Operators want job cards on the outside of the end door, held by magnets. Give them a flat face in the free field above the door's window, which is 670 mm wide and 250 high. Two stacks of A6 cards side by side should fit upright, 148 mm tall, with room to grip them.

Two tapped bars are welded inside your part, flush with the door: each 30 mm wide, 8 thick and 156 long, upright, 140 mm either side of the middle. Screws come through the door into them. The face must stand clear of the bars and screw ends, which reach 9 mm out, and no card may slip behind it. Dust, dry air, the odd knock from a trolley. 30 a year.

Magnets call for plain steel, so I take 2 mm DC01, laser-cut, folded and powder coated against the hall's air.

The part is a shallow tray with its open side to the door. The face measures 375 x 160 mm, enough for 148 mm cards with a little to spare above and below. All four edges are folded back 20 mm and meet the door, so nothing slips behind, and the folds stiffen the face against knocks.

Twenty millimetres leaves 9 behind the 2 mm sheet to the screw ends. Between the top and bottom folds there are 156 mm, which is just the length of the tapped bars, so these can be welded to both.

The folds have an inside radius of 2 mm, one thickness. They stop 4 mm short of each corner, so that neighbouring bends don't run into each other and no corner has to be welded.

CAD program (build123d, mm):

```python
"""Document holder."""

import math
from build123d import *

Z = Vector(0, 0, 1)
UP = (Align.CENTER, Align.CENTER, Align.MIN)


def fold(line, thickness, amount, plane, both=False):
    """Folded sheet. The line is one face of its section, and the metal lies to the left of it; inside radius one thickness."""
    points = [Vector(*p) for p in line]
    ways = [(b - a).normalized() for a, b in zip(points, points[1:])]
    lefts = [Z.cross(w) for w in ways]
    mitres = [lefts[0], *((a + b) / (1 + a.dot(b)) for a, b in zip(lefts, lefts[1:])), lefts[-1]]
    others = [p + m * thickness for p, m in zip(points, mitres)]
    with BuildSketch(plane, mode=Mode.PRIVATE) as section:
        Polygon(*[(p.X, p.Y) for p in points + others[::-1]], align=None)
        for k in range(1, len(points) - 1):
            inner, outer = (others[k], points[k]) if ways[k - 1].cross(ways[k]).Z > 0 else (points[k], others[k])
            fillet(section.vertices().sort_by_distance(inner)[0], thickness)
            fillet(section.vertices().sort_by_distance(outer)[0], 2 * thickness)
    extrude(section.sketch, amount, dir=plane.z_dir, both=both)


def break_edges(sheet, thickness, size, where=lambda face: True):
    """Breaks both edges of a sheet's cut faces, but for its screw holes. A size of 0 leaves the sheet as cut."""
    if size:
        cut = [face for face in sheet.faces() if where(face) and any(math.isclose(edge.length, thickness) for edge in face.edges())]
        rims = [edge for edge in sheet.edges() if any(edge in face.edges() for face in cut) and not math.isclose(edge.length, thickness)]
        chamfer([edge for edge in rims if not edge.is_closed or edge.radius > 10], size)


def tray(width, height, depth, thickness, short=0, lip=0, edge_break=0):
    """A panel with its face on z = 0 and four edges folded up. The flanges may stop short of the corners, and those at top and bottom may have a return lip."""
    def channel(span, back):
        line = [(-span / 2, depth), (-span / 2, 0), (span / 2, 0), (span / 2, depth)]
        return [(back - span / 2, depth), *line, (span / 2 - back, depth)] if back else line

    with BuildPart() as face:
        Box(width - 4 * thickness, height - 4 * thickness, thickness, align=UP)
        break_edges(face, thickness, edge_break)
    add(face.part)
    for line, length, plane in ((channel(width, 0), height, Plane.XZ), (channel(height, lip), width, Plane.YZ)):
        with BuildPart() as flanges:
            fold(line, thickness, length / 2 - 2 * thickness - short, plane, both=True)
            break_edges(flanges, thickness, edge_break)
        add(flanges.part)


HOLDER_Y = (923, 1298)
HOLDER_Z = (981, 1141)
HOLDER_DEPTH = 20
HOLDER_T = 2

with BuildPart() as holder:
    tray(HOLDER_Y[1] - HOLDER_Y[0], HOLDER_Z[1] - HOLDER_Z[0], HOLDER_DEPTH, HOLDER_T)

result = holder.part
```
